A 4 mm steel rope leaves a hoist through an opening in its barrel. The opening has steel edges and lets dust in. Design a cover that lets only the rope out.

- Datum: the barrel's axis and the plane in which the rope runs. Angles count upwards from the side to which the rope leaves.
- Barrel: 168 mm outside. Opening: 48 mm round the barrel and 14 along it, centred at 52° in the rope's plane.
- The rope runs level, 64 mm above the axis, with up to 540 N in it, and may brush the cover.
- M6 threads at 6° and 100°, both 22 mm to one side of the rope's plane. Each M6 x 16 screw presses on a curved steel strip, 2 mm thick and 22° wide. The barrel's wall is 7 mm.
- The yearly number is 80, and there is no money for a mould.

Whatever the rope brushes should wear before the rope does, so the cover is acetal. It is laser-cut flat from 8 mm sheet and bent hot over a form to the barrel's 84 mm radius, which needs no mould. With 8 mm of cover and 2 of strip, the screw still has 6 mm in the barrel's wall.

The arc runs from -5° to 111°, so each 22° strip lies wholly on it. Measured along the barrel it is 84 mm wide and centred on the screws, which lets the strips clamp evenly. The barrel's opening is still overlapped by 13 mm on the nearer side.

The rope's slot is 8 mm wide, 2 mm more than the rope on each side. It runs from 38° to 58°, because a level rope crosses a curved wall at a slant: it enters near 50° and comes out near 44°.

CAD program (FreeCAD, mm):

```python
"""Rope guide. z runs along the barrel's axis, from the plane of the two screws; the rope's plane is at z = -22."""

import math
import FreeCAD as App
import Part
from FreeCAD import Vector

CLEAR = {3: 3.4, 4: 4.5, 5: 5.5, 6: 6.6, 8: 9, 10: 11, 12: 13.5, 16: 17.5}  # screw: its clearance hole
ROPE_Z = -22  # the plane in which the rope runs
BARREL_D = 168
GUARD_T, GUARD_W, GUARD_ANGLES, GUARD_SLOT_ANGLES, GUARD_SLOT_W = 8, 84, (-5, 111), (38, 58), 8
STRIP_ARC = 22
STRIP_ANGLES = (GUARD_ANGLES[0] + STRIP_ARC / 2, GUARD_ANGLES[1] - STRIP_ARC / 2)


def polar(radius, angle, z=0):
    return Vector(radius * math.cos(math.radians(angle)), radius * math.sin(math.radians(angle)), z)


def sector(z, width, inner, outer, start, end):
    """A sector of a ring about z, with its width centred on the height z."""
    low = z - width / 2
    middle = (start + end) / 2
    a, b = polar(inner, start, low), polar(outer, start, low)
    c, d = polar(outer, end, low), polar(inner, end, low)
    wire = Part.Wire([
        Part.LineSegment(a, b).toShape(),
        Part.Arc(b, polar(outer, middle, low), c).toShape(),
        Part.LineSegment(c, d).toShape(),
        Part.Arc(d, polar(inner, middle, low), a).toShape(),
    ])
    return Part.Face(wire).extrude(Vector(0, 0, width))


inner = BARREL_D / 2
guide = sector(0, GUARD_W, inner, inner + GUARD_T, *GUARD_ANGLES)
guide = guide.cut(sector(ROPE_Z, GUARD_SLOT_W, inner - 1, inner + GUARD_T + 1, *GUARD_SLOT_ANGLES))
for a in STRIP_ANGLES:
    guide = guide.cut(Part.makeCylinder(CLEAR[6] / 2, GUARD_T + 2, polar(inner - 1, a), polar(1, a)))

result = guide
Part.show(result)
```
